- Stands between a return spring and the collar of a handwheel's shaft, and moves a switch rod along with the shaft.
- Datum: the shaft's axis.
- Shaft: stainless steel, 38 mm across where it passes through the part; the collar behind is 48 mm. It turns several hundred times in one use, while this part must not turn.
- Spring: coil 49 mm inside, 54 outside, pressing with 38 to 49 N. It must stay centred.
- Rod: 7.8 mm across, parallel to the shaft and 41 mm above its axis, guided in its own bore, with an M4 thread in its end.
- Surroundings: a bore of 64 mm with a slot, 12 mm wide, that reaches 47 mm above the axis.
- Stroke 11 mm, in grease.
- 400 pieces a year.

The steel collar rubs on this plate under up to 49 N, so I choose phosphor bronze, which slides well on stainless steel in grease. Friction at 0.15 drags it round with about 0.16 N m, only 4 N at the rod, which is therefore enough to keep it from turning.

The plate is 60 mm across and 5 thick. Its 38.8 mm bore clears the shaft, and the ring out to 48 mm carries the collar. On the other face a groove from 48 to 55 mm, 2 deep, centres the spring and leaves 3 mm of metal under it.

An arm, 10 mm wide, reaches up to the rod and has 1 mm to spare on either side in the slot. A 4.5 mm hole takes the rod's screw. Outline, bore and groove are milled from a flat blank; a stamping tool wouldn't pay, and couldn't cut the groove cleanly.

The part in CadQuery (millimetres):

```python
"""Spring plate. It lies between the return spring and the hand shaft's collar, and its arm carries the interlock rod.

Origin: on the shaft's axis, in the face toward the spring. +z runs along the shaft to the collar, and +y is up, toward the rod.
"""

import cadquery as cq

SPRING_SEAT_D = 55
SPRING_PLATE_R = 30
SPRING_PLATE_T = 5
SPRING_SINK = 2
BELL_R = 19
ROD_D = 8
ROD_Z = 41
CLEARANCE = {3: 3.4, 4: 4.5, 5: 5.5, 6: 6.6, 8: 9, 10: 11, 12: 13.5, 14: 15.5, 20: 22}  # ISO 273

SPRING_GROOVE = 48, SPRING_SEAT_D, SPRING_SINK

# round-ended arm from the centre out to the rod
lug = (
    cq.Workplane("XY")
    .center(0, ROD_Z / 2)
    .slot2D(ROD_Z + ROD_D + 2, ROD_D + 2, 90)
    .extrude(SPRING_PLATE_T)
)

# disc and arm, with the corners between them rounded
plate = (
    cq.Workplane("XY")
    .circle(SPRING_PLATE_R)
    .extrude(SPRING_PLATE_T)
    .union(lug)
    .edges("|Z")
    .edges(cq.selectors.BoxSelector(
        (-ROD_D, SPRING_PLATE_R - 2, -1),
        (ROD_D, SPRING_PLATE_R + 2, SPRING_PLATE_T + 1),
    ))
    .fillet(1)
)

# bore for the shaft's wide end, the bell, and hole for the rod's screw
plate = (
    plate.faces(">Z")
    .workplane(origin=(0, 0, 0))
    .hole(2 * BELL_R + 0.8)
    .pushPoints([(0, ROD_Z)])
    .hole(CLEARANCE[4])
)

# spring seat in the underside
inner, outer, depth = SPRING_GROOVE
groove = cq.Workplane("XY").circle(outer / 2).circle(inner / 2).extrude(depth)

result = plate.cut(groove)
```
